- This is the lid of a lab cabinet, and a second cabinet may stand on it.
- Datum: the cabinet's front face, centreline and upper surface.
- Side panels: inner faces 309 mm either side, flush with the upper surface. Their 4.5 mm screw holes lie 16 mm down, 20 and 320 mm back.
- Rear: the side panels' flanges have their inner faces 634 mm back, with 4.5 mm holes at ±298 mm, 16 mm down. A rear cover starts 1 mm behind, with sealing tape between.
- Front: a flange 1 mm below the upper surface reaches 16 mm back; the side panels' front flanges end 2 mm back.
- Underneath: 25 mm insulation. A bulkhead 555 mm back and the insulation on the side panels reach up to 26 mm below the upper surface.
- Load: 250 N from each of four feet, 29 mm flat, at ±295 mm, 19 and 599 mm back.
- M4 screws from outside; painted; 2,000 a year.
- Earth: toothed washers under the heads of the four side screws bite through the side panels' paint, and the screws' threads earth the lid.

A tray that drops between the side panels meets all of these neighbours. It is 1 mm DC01 steel, 617.4 mm wide, which leaves 0.3 mm a side for paint, and runs from 2.6 to 634 mm back.

The sides and rear fold down 26 mm, as deep as the sheet and its insulation together. The side folds stand under the outer part of each foot, where they stiffen the sheet against the 250 N. The front edge stays flat and laps 13 mm over the flange there, so no fold gets in its way.

Six M4 collars, four in the sides and two at the rear corners, are drawn inward. Each gives 2.2 mm of thread where bare sheet gives 1 mm. A turret punches the blank and forms the collars, and a brake folds it. At 2,000 a year no special tool is needed. The collars are tapped, and plugged while the powder coat goes on: coated threads would jam the screws and cut the lid off from earth.

CAD program (build123d, mm):

```python
"""Top. Its front edge laps the front panel's upper flange.

Drawn upside down: the upper surface is z = 0, the folds rise toward +z, and the rear lies toward -y.
"""

from itertools import pairwise
from build123d import *

WIDTH = 620
DEPTH = 636
HEIGHT = 905
EDGE = WIDTH / 2
SHEET = 1
INSIDE = EDGE - SHEET
NEST = 0.3  # a side, where a painted tray goes between painted walls
FOAM = 25
BULKHEAD_TOP = HEIGHT - SHEET - FOAM
SCREW_LINE = 20
SPACER_X = 298
COLLAR = {3: 1.0, 4: 1.2, 5: 1.3}  # heights of the tapped collars
BELOW = (Align.CENTER, Align.CENTER, Align.MAX)
SIDES = (-1, 1)


def rear(x, y, z):
    return Plane((x, y, z), (-1, 0, 0), (0, 1, 0)).location


def flank(x, y, z, way=1):
    """Facing away from the middle, or toward it with way = -1."""
    out = way if x > 0 else -way
    return Plane((x, y, z), (0, out, 0), (out, 0, 0)).location


def down(x, y, z):
    return Plane((x, y, z), (1, 0, 0), (0, 0, -1)).location


def lifted(places, height):
    return [place * Pos(0, 0, height) for place in places]


TOP_AT = down(0, 0, HEIGHT)
TOP_SCREWS = [flank(s * (INSIDE - NEST), y, HEIGHT - 16) for s in SIDES for y in (SCREW_LINE, 320)]
CORNER_SCREWS = [rear(s * SPACER_X, DEPTH - 2 * SHEET, HEIGHT - 16) for s in SIDES]


def outline(*corners):
    """A face through these corners; a third number rounds its corner."""
    with BuildSketch() as face:
        Polygon(*[corner[:2] for corner in corners], align=None)
        for x, y, radius in (corner for corner in corners if len(corner) == 3):
            fillet(face.vertices().sort_by_distance((x, y, 0))[0], radius)
    return face.sketch


def fold(points, t, radius=None):
    """The section of a sheet bent along these points; its metal lies to their left."""
    radius = radius or t
    ways = [(Vector(b) - Vector(a)).normalized() for a, b in pairwise(points)]
    lefts = [Vector(-way.Y, way.X) for way in ways]
    near, far = [], []
    for point, m, n in zip(points, lefts[:1] + lefts, lefts + lefts[-1:]):
        across, turn = Vector(point) + (m + n) * (t / (1 + m.dot(n))), m.cross(n).Z
        near.append(point + ((radius + t * (turn > 0),) if turn else ()))
        far.append((across.X, across.Y) + ((radius + t * (turn < 0),) if turn else ()))
    return outline(*near, *far[::-1])


def tray(xs, ys, t, x_flanges, y_flanges=(0, 0)):
    """A sheet on z = 0 with its edges folded up by these heights; the corners stay open."""
    with BuildPart() as sheet:
        for plane, way, span, heights, ends, others in ((Plane.XZ, -1, xs, x_flanges, ys, y_flanges), (Plane.YZ, 1, ys, y_flanges, xs, x_flanges)):
            start, end = ends[0] + 2 * t * bool(others[0]), ends[1] - 2 * t * bool(others[1])
            points = dict.fromkeys([(span[0], heights[0]), (span[0], 0), (span[1], 0), (span[1], heights[1])])
            with BuildSketch(plane.offset(way * start)):
                add(fold(list(points), t))
            extrude(amount=way * (end - start))
    return sheet.part


def holes(seat, places, d, reach=6):
    """Holes at these places of the product, in the piece that is being built and lies at seat."""
    with Locations(*[seat.inverse() * place for place in places]):
        Cylinder(d / 2, 2 * reach, mode=Mode.SUBTRACT)


def collars(seat, places, d, t=SHEET, raised=False):
    """Tapped collars, drawn away from the screw's head or raised toward it."""
    with Locations(*[seat.inverse() * place for place in lifted(places, COLLAR[d] if raised else -t)]):
        Cylinder((d + t) / 2, COLLAR[d], align=BELOW)
    holes(seat, places, d, 3)


deep = HEIGHT - BULKHEAD_TOP
with BuildPart() as top:
    add(tray((NEST - INSIDE, INSIDE - NEST), (2 * SHEET - DEPTH, -2 * (SHEET + NEST)), SHEET, (deep, deep), (deep, 0)))
    collars(TOP_AT, TOP_SCREWS + CORNER_SCREWS, 4)

result = top.part
```
